A cable for the coolant heater crosses a generator set from the control cabinet on one side to the heater on the other. On its way it passes over the flat steel lid of the diesel tank, under the alternator. I need something to tie it to.

The cable runs in a conduit 11.5 mm across. It is to be held at three points on a straight line across the set: on the middle line and 280 mm to either side. The lid is 1,166 mm wide, and it must not be pierced. The alternator's lowest flange passes 132 mm above it. Diesel and rainwater may stand on the lid.

The load is only the conduit's own weight, but the engine runs at 1,500 rpm and shakes the skid 25 times a second. The fitter uses ordinary cable ties and has little room for his hands. We need 300 a year.

The conduit needs three ties and the lid may have no holes, so I bridge it with one flat bar that is welded down at its two feet. Three separate brackets would mean three pieces to place and weld.

The bar is laser cut from 4 mm S235, 20 mm wide, and folded four times. It stands 20 mm clear of the lid, so a cable tie can be threaded under it at any point, and the conduit lies above standing liquid. With the conduit on top it reaches 20 + 4 + 11.5 = 35.5 mm, well below the flange at 132.

The clear span is 700 mm. The outer ties sit 280 mm from the middle, so 70 mm remain to each upright and the conduit can bend away there. The feet reach 30 mm outward, where a torch gets at them.

A bar so long and thin may hum at the engine's 25 Hz. Held fast at both ends, with about 0.1 kg/m of conduit on it, a 3 mm bar would ring at 3.56 × √(9.45 N·m² / (0.57 kg/m × (0.7 m)⁴)) = 30 Hz. That is too near: it would swing over three times as far as the skid. So the bar is 4 mm thick and rings at 3.56 × √(22.4 N·m² / (0.73 kg/m × (0.7 m)⁴)) = 40 Hz. It then swings 1 / (1 − (25 / 40)²) = 1.6 times as far as the skid. That has to be tested with the conduit tied on.

CAD program (CadQuery, mm):

```python
"""Tie bar. Carries the heater's supply across the tank"""

import cadquery as cq

TIE_BAR = (20, 700, 20)
TIE_BAR_T = 4  # at 3 it would ring too near the engine's 25 Hz
TIE_BAR_FOOT = 30

wide, long, high = TIE_BAR
half, toe = long / 2, long / 2 + TIE_BAR_FOOT
shoulder = half + TIE_BAR_T

part = (
    cq.Workplane("YZ")
    .polyline([
        (-toe, 0), (-half, 0), (-half, high), (half, high), (half, 0), (toe, 0),
        (toe, TIE_BAR_T), (shoulder, TIE_BAR_T), (shoulder, high + TIE_BAR_T),
        (-shoulder, high + TIE_BAR_T), (-shoulder, TIE_BAR_T), (-toe, TIE_BAR_T),
    ])
    .close()
    .extrude(wide / 2, both=True)
)

# Inside of the bends, then the outside
inside = cq.selectors.BoxSelector((-wide, -shoulder - 1, 1), (wide, shoulder + 1, high + 1))
part = part.edges("|X").edges(inside).fillet(TIE_BAR_T)
part = part.edges("(|X and (>Z or <Z)) exc (<Y or >Y)").fillet(2 * TIE_BAR_T)

result = part
```
